A child will hold the tank's turning arm, so its drive has to slip. This piece sits on a cross axle and drives a loose nylon gear.

Take z from the gear's rear face. The gear is 5.7 mm wide. Its cup, 7.0 in radius, opens forward from a floor at z 1.2. The cup's wall has 12 upright notches, each a 1.0 mm radius centred 6.55 from the axis. A boss of 3.6 radius fills the cup's middle up to z 5.7. The axle is 4.7 across with 1.84 arms and ends at z 15.6.

Other parts of the arm sweep past: stay within 7.1 mm of the axis beyond z 7.8. The clutch should slip between 50 and 95 N mm, the same both ways, thousands of times and dry. The child pushes the piece on by hand. 50,000 a year.

Slip both ways without a separate spring points to sprung fingers with round ridges. Fingers kept inside the cup would be about 4 mm long and far too stiff. Mine start at a 1.5 mm flange at z 14 and reach back into the gear, to z 1.6.

There are six, 1.3 mm thick, each with a 3 mm long ridge that fits every second notch. To slip, a ridge moves in by 0.53 mm. Over a free length of 10.9 that takes about 3 N a finger and strains the root by 1.5 × 1.3 × 0.53 / 10.9² = 0.9%. Acetal can repeat that, and it slides well on nylon. A torque of 70 N mm needs 70 / (6 × 7) = 1.7 N round the rim from each; the true slip is to be tested.

The fingers lean outward by 3.5 degrees, so the core that moulds their inside pulls out cleanly and the outside narrows toward the sweeping arm. A keyed sleeve stops 0.2 short of the gear's boss.

The model, in FreeCAD:

```python
"""Clutch hub. A sleeve keyed to the axle; from its flange spring fingers reach back into the gear, each with a ridge. z as for the gear."""

import math
import FreeCAD as App
import Part
from FreeCAD import Vector

GRID, WIDE = 8, 7.4  # the building toy's common sizes: its hole pitch, and its beams across their holes
HOLE = 4.9
HOLE_LAND = 2.8
CROSS_SLOTS = (1.82, 1.86)
DRAFT = 0.6
LEAN = math.tan(math.radians(DRAFT))
TEETH_FROM = 0.3
TEETH_TO = 6
DETENT_R = 7
DETENT_D = 2
DETENT_DEEP = 0.55
DETENT_LONG = 3
FINGERS, FINGER_THICK, FINGER_GAP, FINGER_SPLAY, FINGER_SPAN, HUB_FLANGE = 6, 1.3, 1.6, 3.5, (1.6, 14), 1.5
END_PLAY = 0.2
Z = Vector(0, 0, 1)


def polar(radius, degrees):
    angle = math.radians(degrees)
    return Vector(radius * math.cos(angle), radius * math.sin(angle), 0)


def outline(points, z):
    return Part.makePolygon([Vector(x, y, z) for x, y in [*points, points[0]]])


def oblong(x, y, z, grow=0):
    x0, x1 = x[0] - grow, x[1] + grow
    y0, y1 = y[0] - grow, y[1] + grow
    return outline([(x0, y0), (x1, y0), (x1, y1), (x0, y1)], z)


def post(radius, root, tip, draft=DRAFT):
    """A drafted round post or core pin along z, of that radius at its tip."""
    long = abs(tip - root)
    root_radius = radius + math.tan(math.radians(draft)) * long
    return Part.makeCone(root_radius, radius, long, Vector(0, 0, root), Vector(0, 0, tip - root))


def cross(across, arms, z, grow=0):
    a = (across + grow) / 2
    h = (arms[0] + grow) / 2
    w = (arms[1] + grow) / 2
    return outline([(a, -h), (a, h), (w, h), (w, a), (-w, a), (-w, h),
                    (-a, h), (-a, -h), (-w, -h), (-w, -a), (w, -a), (w, -h)], z)


def cross_hole(long):
    """A cross hole about z = 0 that grips in its middle and widens to both mouths."""
    run = (long - HOLE_LAND) / 2 + 0.1
    mouth = long / 2 + 0.1
    sections = [
        cross(HOLE, CROSS_SLOTS, -mouth, 2 * run * LEAN),
        cross(HOLE, CROSS_SLOTS, -HOLE_LAND / 2),
        cross(HOLE, CROSS_SLOTS, HOLE_LAND / 2),
        cross(HOLE, CROSS_SLOTS, mouth, 2 * run * LEAN),
    ]
    return Part.makeLoft(sections, True, True)


def detents(count):
    return [polar(DETENT_R + DETENT_DEEP - DETENT_D / 2, 360 * k / count) for k in range(count)]


SLEEVE_SPAN = (TEETH_TO - TEETH_FROM + END_PLAY, FINGER_SPAN[1] + HUB_FLANGE)


def finger_cone(end, inset=0):
    """The outside of the clutch's fingers from their tips to z = end, or the form that far inside it."""
    splay = math.tan(math.radians(FINGER_SPLAY)) * (end - FINGER_SPAN[0])
    return post(DETENT_R - 0.25 - inset - splay, FINGER_SPAN[0], end, FINGER_SPLAY)


(tips, root), (back, nose) = FINGER_SPAN, SLEEVE_SPAN
gap_x, gap_y = (WIDE / 2, GRID), (-FINGER_GAP / 2, FINGER_GAP / 2)
gap = Part.makeLoft([oblong(gap_x, gap_y, tips, LEAN * (root - tips)), oblong(gap_x, gap_y, root)], True, True)

part = finger_cone(nose)
part = part.cut(finger_cone(root, FINGER_THICK))
part = part.cut([gap.rotated(Vector(0, 0, 0), Z, 360 * (k + 0.5) / FINGERS) for k in range(FINGERS)])
ridge = post(DETENT_D / 2 - 0.02, tips, tips + DETENT_LONG)
part = part.fuse([ridge.translated(place) for place in detents(FINGERS)]).removeSplitter()
part = part.fuse(post(WIDE / 2 - 0.1, root, back)).removeSplitter()
part = part.cut(cross_hole(nose - back).translated(Vector(0, 0, (back + nose) / 2)))

result = part
Part.show(result)
```
